Each track wheel of a small crawler overhangs from a steel plate on a fixed axle, and sixteen of these axles are needed a year. Distances run outward from the plate's face: two sealed bearings, 25 x 52 x 15 mm, sit at 10 to 25 mm and 46 to 61 mm with a spacer between their inner rings, the wheel's 52 mm bore begins at 6 mm, and an outer washer centres itself 2.5 mm deep in the outboard bearing. The plate offers a 20 mm hole, 15 mm deep and closed behind on some wheels, and an M12 bolt along the axis clamps everything with 30 kN. Where it is closed, on one wheel in four, the hole lies in a sliding block, whose top stays 1 mm below the plate's face in a slot 30.4 mm wide. The wheel presses with up to 12 kN at 40 mm, in mud.

The wheel's force bends the axle most at the inner bearing's shoulder: 12 kN x 30 mm = 360 N m. A 25 mm journal with a 12.5 mm bore for the bolt has a section modulus of 1.44 cm³, which makes 250 MPa. Mild steel would yield, so I turn it from C45 and zinc-plate it.

A 51 mm collar stands on the plate. On a whole face the axle could tip only above 30 kN x 25 mm = 750 N m, and the load makes 480. Over the slot the collar bears only on the plate at both sides, which reaches 19.8 mm from the axis along the slot. A load in that direction tips the axle above 30 kN x 19.8 mm = 594 N m, so it holds there too, with less to spare. The collar also runs in the wheel's bore with about 0.5 mm of gap, which keeps soil off the bearing's seal. Its last millimetre steps down to 31 mm, so that it touches only the inner ring.

The pilot is 19.97 mm across and 14 mm long, 1 mm short of the hole's depth, so that the collar seats and not the pilot's end. The journal stops at 58 mm. This leaves the washer's pilot 0.5 mm of room, and the bolt clamps the bearing rings.

The part in CadQuery (millimetres):

```python
"""Stub axle."""

import cadquery as cq

FRAME_U = 685
FRAME_T = 15
AXLE_PILOT = 20
AXLE_BORE = 12.5
PILOT_L = FRAME_T - 1  # short of the plate's face by more than its thickness strays, so that the axle bolt clamps
WHEEL_BEARING, WHEEL_BEARING_U, WHEEL_RING = (25, 52, 15), (710, 746), 31  # 6205-2RS and the diameter that bears on its inner ring
GUARD_D, GUARD_GAP = 51, 1  # collar and washer run in the hub's bore and keep soil off the seals
WASHER_PILOT = 2.5  # centres the axle washer in the outboard bearing
EDGE = 0.5

FRAME_FACE = FRAME_U + FRAME_T
AXLE_WASHER_U = WHEEL_BEARING_U[1] + WHEEL_BEARING[2]
AXLE_SHOULDER, AXLE_END = WHEEL_BEARING_U[0] - FRAME_FACE, AXLE_WASHER_U - WASHER_PILOT - FRAME_FACE - 0.5

axle = (
    cq.Workplane("XY", origin=(0, 0, -PILOT_L))
    # pilot in the frame plate
    .circle((AXLE_PILOT - 0.03) / 2)
    .extrude(PILOT_L)
    .faces("<Z")
    .chamfer(EDGE)
    # guard collar
    .faces(">Z")
    .workplane()
    .circle(GUARD_D / 2)
    .extrude(AXLE_SHOULDER - GUARD_GAP)
    .edges(cq.selectors.RadiusNthSelector(-1))
    .chamfer(EDGE)
    # shoulder for the bearing's inner ring
    .faces(">Z")
    .workplane()
    .circle(WHEEL_RING / 2)
    .extrude(GUARD_GAP)
    .faces(">Z")
    .chamfer(EDGE)
    # bearing journal
    .faces(">Z")
    .workplane()
    .circle((WHEEL_BEARING[0] - 0.02) / 2)
    .extrude(AXLE_END - AXLE_SHOULDER)
    .faces(">Z")
    .chamfer(EDGE)
    # axle bolt
    .faces(">Z")
    .workplane()
    .hole(AXLE_BORE)
)

result = axle
```
